- One of four equal bars of a parallelogram that carries a brush head of about 10 kg to the glass.
- Datum: the lower pivot. The upper pivot is 400 mm away. All four must match, or the head tilts and the pins bind.
- Each pivot is an 8 mm pin in a flanged bush, 10 mm outside, with a 6.5 mm shank and a flange 15 mm across and 1 mm thick.
- An M6 screw, 170 mm from the datum, joins the bar to a spacer and its twin.
- Across the arm, the bar runs between a head plate that ends 18.5 mm from the middle and a root plate that starts at 29.4 mm.
- The next pair of bars comes as close as 40 mm, centre to centre.
- The actuator can put 350 N along one bar.
- Swings 40° in spray; 120 a year.

A flat bar does it: 6061-T6, 8 mm thick and 22 mm wide, with round ends. The neighbours leave 10.9 mm across, which must also hold a bush flange on each side and some play. Eight millimetres fits, and takes the bush's whole 6.5 mm shank.

The 350 N is far from buckling the bar. Over its thin direction I is 22 x 8³/12 = 939 mm⁴, and over 400 mm the Euler load is about 4 kN. The width leaves 6 mm of metal beside each 10 mm bore, and 18 mm to the next pair at its closest.

The outline is laser-cut and deburred. The two bores are then reamed, since the bushes are pressed in and the 400 mm between them must repeat from bar to bar. The spacer's screw gets a plain 6.6 mm hole. With no left or right hand, one piece serves all four places.

The model, in CadQuery:

```python
"""Link."""

import cadquery as cq

CLEAR = {3: 3.4, 4: 4.5, 5: 5.5, 6: 6.6, 8: 9, 10: 11}  # ISO 273 medium
LINK_L = 400
LINK_W = 22
LINK_T = 8
LINK_TIE = 170
BUSH = (8, 10, 7.5, 15)

link = (
    cq.Workplane("XY")
    .center(LINK_L / 2, 0)
    .slot2D(LINK_L + LINK_W, LINK_W)
    .extrude(LINK_T)
)
holes = (
    cq.Workplane("XY")
    .pushPoints([(0, 0), (LINK_L, 0)])
    .circle(BUSH[1] / 2)
    .extrude(LINK_T)
)
tie_hole = cq.Workplane("XY").center(LINK_TIE, 0).circle(CLEAR[6] / 2).extrude(LINK_T)

result = link.cut(holes).cut(tie_hole)
```
